Cold refrigerant vapour returns to a chiller's compressor, which sits on rubber and may jump about 1 mm as it starts. This part joins it to the fixed pipe. The datum is the mouth of the compressor's stub, which faces down and has a socket of 8.1 mm bore, 8 mm deep. The fixed pipe's mouth also faces down with an equal socket, 175 mm to the rear, 48 mm higher and 20 mm inward. The housing's panel is 15 mm outward of the stub's axis, the compressor's shell 19 mm inward, and the base 120 mm below. Leave room for 5 mm of insulation. The joints are brazed by torch, and the circuit is rated for 21 bar. We build 2,000 a year.

A short straight link would pass the compressor's jolts to the brazed joints, so the pipe takes a detour. It drops from the fixed pipe, runs 175 mm along the compressor 66 mm below the stub's mouth, and rises into the stub. If that long run bends like a cantilever, 1 mm of movement across it gives 3 x 117,000 x 4 x 1 / 175² = 46 MPa. Movement along it bends the shorter uprights harder; that, and life under steady shaking, is to be tested.

Copper brazes easily and bends cold. The tube is 8 mm with a 0.7 mm wall, which fits both sockets and sees 2.1 x 8 / 1.4 = 12 MPa at 21 bar. All bends have one radius, 19 mm, so the bending machine needs a single tool.

Both ends point up. The loop is brought in from the side and lifted once to enter both sockets by 8 mm. With 5 mm of insulation it still clears the panel by 6 mm and the compressor's shell by 10.

The model, in build123d:

```python
"""Suction loop. The mouth of the compressor's stub is at (-94, 170, 132); x points inward, y to the rear and z up."""

from build123d import *

COLLAR_AT = (-74, 353)
TUBE_D = 8
LOOP_X, LOOP_YS, LOOP_Z, LOOP_ENDS = -94, (345, 170), 66, (188, 140)
SUCTION_LOOP = ([*[(COLLAR_AT[0], LOOP_YS[0], z) for z in (LOOP_ENDS[0], 160)], *[(LOOP_X, y, LOOP_Z) for y in LOOP_YS],
                 (LOOP_X, LOOP_YS[1], LOOP_ENDS[1])], TUBE_D, 0.7, 19)  # it takes up the compressor's shaking


def bent_tube(corners, d, wall, radius):
    with BuildPart() as tube:
        with BuildLine():
            FilletPolyline(*corners, radius=radius)
        with BuildSketch(Plane(corners[0], z_dir=Vector(corners[1]) - Vector(corners[0]))):
            Circle(d / 2)
            Circle(d / 2 - wall, mode=Mode.SUBTRACT)
        sweep()
    return tube.part


result = bent_tube(*SUCTION_LOOP)
```
